Users open this cap many times a day with wet gloves. It closes the filler of a 10 L drone tank that holds pesticide.

The neck has a 66 mm outside thread with 3 mm pitch, running 31 mm down from its rim. A flat rubber gasket, 66 x 45 mm and 2 mm thick, lies between the rim and the cap's ceiling and is squeezed to 1.6 mm. As the tank empties, air must get in through a bought valve that snaps into a 6 mm hole in a 3.5 mm thick wall. The valve also limits the pressure inside to 50 mbar.

The cap must not bind on the polyethylene neck or swell in the liquid. It will be dropped on gravel. 150 a year.

Acetal slides well on polyethylene and hardly swells when wet, and it turns cleanly. I turn the cap from bar, since 150 a year don't pay for an unscrewing mould.

It is 76 mm across, with a 20 mm deep skirt. The thread fills the lower 15 mm, five full turns. Above it a 5 mm relief lets the threading tool run out and gives the gasket room at the ceiling.

The roof is 3.5 mm thick with a 6 mm hole in the middle, as the valve needs. At 50 mbar the push on it is only about 17 N.

For wet gloves, 16 flutes are milled round the outside with an 8 mm cutter, 1.8 mm deep. They stop 5 mm above the mouth, so a plain band keeps the open edge strong. Behind a flute at least 2.9 mm of wall remains, which matters when the cap lands on gravel.

The part in CadQuery (millimetres):

```python
"""Filler cap."""

import cadquery as cq

FILLER_D = 66
FILLER_PITCH = 3
FILLER_CAP_D = 76
FILLER_CAP_DEPTH = 20
FILLER_CAP_T = 3.5
FLUTE_D = 8
FLUTE_DEPTH = 1.8
FLUTE_BAND = 5
FILLER_FLUTES = 16
CAP_VENT = 6


def turned(profile):
    """A solid of revolution about z through (radius, z)."""
    return cq.Workplane("XZ").polyline(profile).close().revolve(360, (0, 0, 0), (0, 1, 0))


def cap_profile(d, thread, pitch, depth, roof, hole):
    """A screw cap with its mouth toward -z and its ceiling on z = 0; the thread runs out in a relief."""
    r, t, relief = d / 2, thread / 2, 5 if pitch > 2 else 3
    return [
        (hole / 2, 0),
        (t + 0.3, 0),
        (t + 0.3, -relief),
        (t, -relief),
        (t, -depth),
        (r - 0.5, -depth),
        (r, 0.5 - depth),
        (r, roof - 1.5),
        (r - 1.5, roof),
        (hole / 2, roof),
    ]


d = FILLER_CAP_D
thread = FILLER_D
pitch = FILLER_PITCH
depth = FILLER_CAP_DEPTH
roof = FILLER_CAP_T
hole = CAP_VENT
count = FILLER_FLUTES

flutes = (
    cq.Workplane("XY", origin=(0, 0, FLUTE_BAND - depth))
    .polarArray((d + FLUTE_D) / 2 - FLUTE_DEPTH, 0, 360, count)
    .circle(FLUTE_D / 2)
    .extrude(depth + roof)
)

cap = turned(cap_profile(d, thread, pitch, depth, roof, hole)).cut(flutes)

result = cap
```
